In a toy's spark unit, a serrated steel roller has to be turned by the last gear of the train. This piece connects the two.

z runs from the frame's middle plane.

- Shaft: steel, 1.2 mm in diameter, turning with the piece in two walls whose inner faces are at z −6.8 and 6.8. The piece also limits the shaft's end float to about 0.2 mm each way.
- Driving gear: acetal, 24 teeth, module 0.4, pressure angle 20°, profile shift −0.3 modules, 10.2 mm across the tips, z −5.8 to −4.3, at 6.8 mm. The roller must turn 2.4 times as fast.
- Roller: 6 mm across, z −2.2 to 5.0. Its bore is 2.84 mm in diameter and 2.44 mm across two flats; it is pressed on from the near end.
- Torque: up to 1.6 N mm. Speed: up to 3,700 rpm.
- Yearly need: 60,000.

A ratio of 2.4 fixes 10 teeth at module 0.4. Pinion, stop and roller seat are moulded as one piece in nylon, which pairs with the acetal gear. At 1.6 N mm the tooth force is only 0.8 N.

The teeth run from the far end at z −6.6 to −3.0. A flange follows, 6.3 mm across and 0.8 mm thick, and the roller is pressed home against it. The stem beyond is 2.9 mm in diameter and 2.5 mm across its flats, which grips the roller by 0.06 mm and carries the torque by shape. It runs on past the roller to z 6.6, so the piece's two ends set the float at 0.2 mm to each wall.

The bore grips the shaft only in its far half. The near half is opened by the draft, which lets the long core draw. The gate is on the flange's rim, away from both running ends.

The part in FreeCAD (millimetres):

```python
"""Striker pinion. Pinion, flange and the flatted stem that carries the striker."""

import math
import FreeCAD as App
import Part
from FreeCAD import Vector


def polar(radius, angle, z):
    return Vector(radius * math.cos(math.radians(angle)), radius * math.sin(math.radians(angle)), z)


class Gear:
    """Involute teeth at 20 degrees; shift and addendum in modules."""

    def __init__(self, module, teeth, shift=0.0, addendum=1.0):
        self.module = module
        self.teeth = teeth
        self.shift = shift
        self.pitch_r = module * teeth / 2
        self.tip_r = self.pitch_r + module * (shift + addendum)
        self.root_r = self.pitch_r + module * (shift - DEDENDUM)


PRESSURE_ANGLE = 20
TOOTH_THINNING = 0.1  # in modules, off every tooth
DEDENDUM = 1.4  # in modules: the tips stay off the roots through the whole play of the bearings
STRIKER_PINION = Gear(0.4, 10, 0.3, 0.95)
SHEET = 0.5
WALL_OUT = 7.3
WALL_IN = WALL_OUT - SHEET
END_PLAY = 0.2
INSIDE = WALL_IN - END_PLAY  # where sleeves and shoulders end
DRAFT = 0.6
LEAD_IN = 0.2
SHAFT_D = 1.2
GRIP = 0.06  # interference of a moulded bore
STRIKER_Z = (-2.2, 4.6)
STRIKER_FLANGE_D, STRIKER_FLANGE_T = 6.3, 0.8
STEM_D, STEM_FLATS = 2.9, 2.5
ACROSS = Vector(0, 0, 1)


def toothed(gear, z):
    """The outline of a spur gear at height z, with one tooth on +x and rounded roots."""
    alpha = math.radians(PRESSURE_ANGLE)
    base_r = gear.pitch_r * math.cos(alpha)
    thickness = gear.module * (math.pi / 2 + 2 * gear.shift * math.tan(alpha) - TOOTH_THINNING)

    def half_angle(radius):
        roll = math.acos(min(base_r / radius, 1))
        return math.degrees(thickness / (2 * gear.pitch_r) + math.tan(alpha) - alpha - math.tan(roll) + roll)

    working_r = gear.root_r + gear.module / 4
    flank = [(r, half_angle(r)) for r in (base_r, (base_r + gear.tip_r) / 2, gear.tip_r)]
    pitch, foot, edges = 360 / gear.teeth, half_angle(base_r), []
    for k in range(gear.teeth):
        rising = [polar(r, k * pitch - a, z) for r, a in flank]
        falling = [polar(r, k * pitch + a, z) for r, a in reversed(flank)]
        root = [
            polar(working_r, k * pitch + foot, z),
            polar(gear.root_r, (k + 0.5) * pitch, z),
            polar(working_r, (k + 1) * pitch - foot, z),
        ]
        edges += [
            Part.Arc(*rising).toShape(),
            Part.makeLine(rising[-1], falling[0]),
            Part.Arc(*falling).toShape(),
            Part.makeLine(falling[-1], root[0]),
            Part.Arc(*root).toShape(),
            Part.makeLine(root[-1], polar(base_r, (k + 1) * pitch - foot, z)),
        ]
    return Part.Face(Part.Wire(edges))


def shaft_bore(diameter):
    """The half section of a long gear's bore, which grips the shaft in its far half and opens by the draft in the near half."""
    r, flare = (diameter - GRIP) / 2, INSIDE * math.tan(math.radians(DRAFT))
    outline = [
        (0, -INSIDE),
        (r + LEAD_IN, -INSIDE),
        (r, LEAD_IN - INSIDE),
        (r, 0),
        (r + GRIP, LEAD_IN),
        (r + GRIP + flare, INSIDE),
        (0, INSIDE),
        (0, -INSIDE),
    ]
    return Part.Face(Part.makePolygon([Vector(x, 0, z) for x, z in outline]))


def stem(z, height):
    """The striker's seat: round with two flats."""
    bar = Part.makeCylinder(STEM_D / 2, height, Vector(0, 0, z))
    flats = Part.makeBox(STEM_FLATS, 2 * STEM_D, height, Vector(-STEM_FLATS / 2, -STEM_D, z))
    return bar.common(flats)


flange_z = STRIKER_Z[0] - STRIKER_FLANGE_T
flange_r = STRIKER_FLANGE_D / 2
flange_tip_r = flange_r - STRIKER_FLANGE_T * math.tan(math.radians(DRAFT))

gear = toothed(STRIKER_PINION, -INSIDE).extrude(ACROSS * (flange_z + INSIDE))
flange = Part.makeCone(flange_r, flange_tip_r, STRIKER_FLANGE_T, Vector(0, 0, flange_z))
gear = gear.multiFuse([flange, stem(STRIKER_Z[0], INSIDE - STRIKER_Z[0])]).removeSplitter()
gear = gear.makeChamfer(LEAD_IN / 2, [e for e in gear.Edges if e.CenterOfMass.z > INSIDE - 0.001])
gear = gear.cut(shaft_bore(SHAFT_D).revolve(Vector(0, 0, 0), ACROSS, 360))

result = gear
Part.show(result)
```
